A fixed wall in a vane motor needs a seal against four surfaces: a polished hub of 10 mm diameter that turns at up to 0.22 m/s, a 28 mm bore, and two chamber ends 18 mm apart with 1.5 mm corners at the bore. It sits in a groove round the wall, 1.8 mm wide, whose floor measures 6 x 15 mm and lies 1.5 mm from each surface. Pressure comes from either side, up to 0.7 MPa and 1.05 at proof, in greased, filtered air at 5 to 60 °C; drag on the hub must stay low, and 8,000 are used each year.

One compression-moulded nitrile frame has no joints to leak at its corners. It suits air, grease and the temperature.

A square cord would press hard on the hub. The frame is therefore 1.35 mm thick at its root and bevelled on both sides to a band of 0.45 mm, which bears with up to 0.3 mm of squeeze: 0.2 mm as moulded, and 0.1 mm more because the groove's floor pushes each side of the stretched frame outward. That is 17% of the section's height of 1.8 mm, which still suits a sliding lip. The same band runs all round, with outer corners of 1.7 mm to fill the chamber's 1.5.

The opening is 5.8 x 14.8 mm, so the frame is stretched by 0.2 mm each way and stays in its groove while the wall is put in. The groove leaves 0.45 mm beside it for the rubber to bulge and for air to press it from either side. The mould parts at the lip's edge, which keeps flash off the sealing band.

The part in OpenSCAD (millimetres):

```openscad
// Stopper seal. A frame whose tapered lip presses on the hub, both chamber ends and the bore.

$fn = 96;

BORE_D = 28;
CHAMBER_L = 18;
CHAMBER_R = 1.5;
HUB_D = 10;
SQUEEZE = 0.2;
// the stopper seal, the band on which its lip bears, and its stretch in the groove
FRAME_T = 1.35;
BAND_W = 0.45;
FRAME_STRETCH = 0.2;
GROOVE_FLOOR = 1.5;

inner = HUB_D / 2 - SQUEEZE;
outer = BORE_D / 2 + SQUEEZE;
end = CHAMBER_L / 2 + SQUEEZE;
corner = CHAMBER_R + SQUEEZE;

// The frame's outline, drawn in by inset, with its two corners at the bore rounded.
module outline(inset = 0) {
    hull() {
        translate([inner + inset, -end + inset])
            square([outer - corner - inner - inset, 2 * (end - inset)]);
        for (side = [-1, 1])
            translate([outer - corner, side * (end - corner)])
                circle(r = corner - inset);
    }
}

module seal() {
    difference() {
        // the lip tapers from the full thickness to the band
        rotate([90, 0, 0])
            hull() {
                linear_extrude(height = BAND_W, center = true)
                    outline();
                linear_extrude(height = FRAME_T, center = true)
                    outline((FRAME_T - BAND_W) / 2);
            }
        translate([(HUB_D + BORE_D) / 4, 0, 0])
            cube([
                (BORE_D - HUB_D) / 2 - 2 * GROOVE_FLOOR - FRAME_STRETCH,
                2 * FRAME_T,
                CHAMBER_L - 2 * GROOVE_FLOOR - FRAME_STRETCH
            ], center = true);
    }
}

seal();
```
